This cap closes the filler neck on the front of a rack chiller. Users take it off by hand every few months to top up or change the deionized water, which is at 10 to 35 °C.

The neck has a 40 × 3 mm external thread, 14 mm long from its lip, and a 26 mm bore. It leans forward and up at 45°. The centre of its lip is 27 mm in front of the front panel's face, and a cabinet door closes 60 mm in front of that face. The cap must not touch the panel while it turns.

The tank has no other opening to the air. Its level falls when hoses fill or water is drained, so it has to breathe through the cap. There is no pressure in it. We fit one to each of 1,500 chillers a year.

A hand-turned cap in a wet place, 1,500 times a year, suits injection-moulded polypropylene: it stands deionized water and needs no finish.

The thread is 12 mm deep, four turns at 3 mm pitch, and fits within the neck's 14 mm. The cap stops when its roof meets the neck's lip. An unscrewing core forms the thread, so it needn't be stripped off by force.

Skirt and roof are both about 3.5 mm thick, so they cool alike. Sixteen ribs give wet fingers a hold. They taper toward the top, as does the skirt, to leave the mould.

Over the ribs the cap is 48.8 mm across. Tilted at 45°, its rear edge clears the panel's plane by 1.3 mm, so it could hardly be wider. Its front edge reaches 45 mm, which leaves 15 mm to the door.

A 1.5 mm hole through the roof lets air in as the level falls.

The part in CadQuery (millimetres):

```python
"""Fill cap, drawn upright: its open end lies at z = 0, and its roof meets the neck's lip at z = 12."""

import cadquery as cq

NECK_D = 40

CAP_DEEP, CAP_WALL = 12, 3.5

outside, top = NECK_D + 2 * CAP_WALL, CAP_DEEP + CAP_WALL
body = (
    cq.Workplane("XZ")
    .polyline(
        [
            (0, 0),
            (outside / 2, 0),
            (outside / 2 - 0.3, top - 1),
            (outside / 2 - 1.3, top),
            (0, top),
        ]
    )
    .close()
    .revolve(360, (0, 0, 0), (0, 1, 0))
)

# grip ribs
rib = cq.Solid.makeCone(1.5, 1.1, CAP_DEEP)
ribs = (
    cq.Workplane("XY")
    .polarArray(outside / 2 - 0.6, 0, 360, 16)
    .eachpoint(lambda loc: rib.moved(loc))
)

neck = cq.Workplane("XY").circle(NECK_D / 2).extrude(CAP_DEEP)
vent = cq.Workplane("XY").circle(1.5 / 2).extrude(top)

result = body.union(ribs).cut(neck).cut(vent)
```
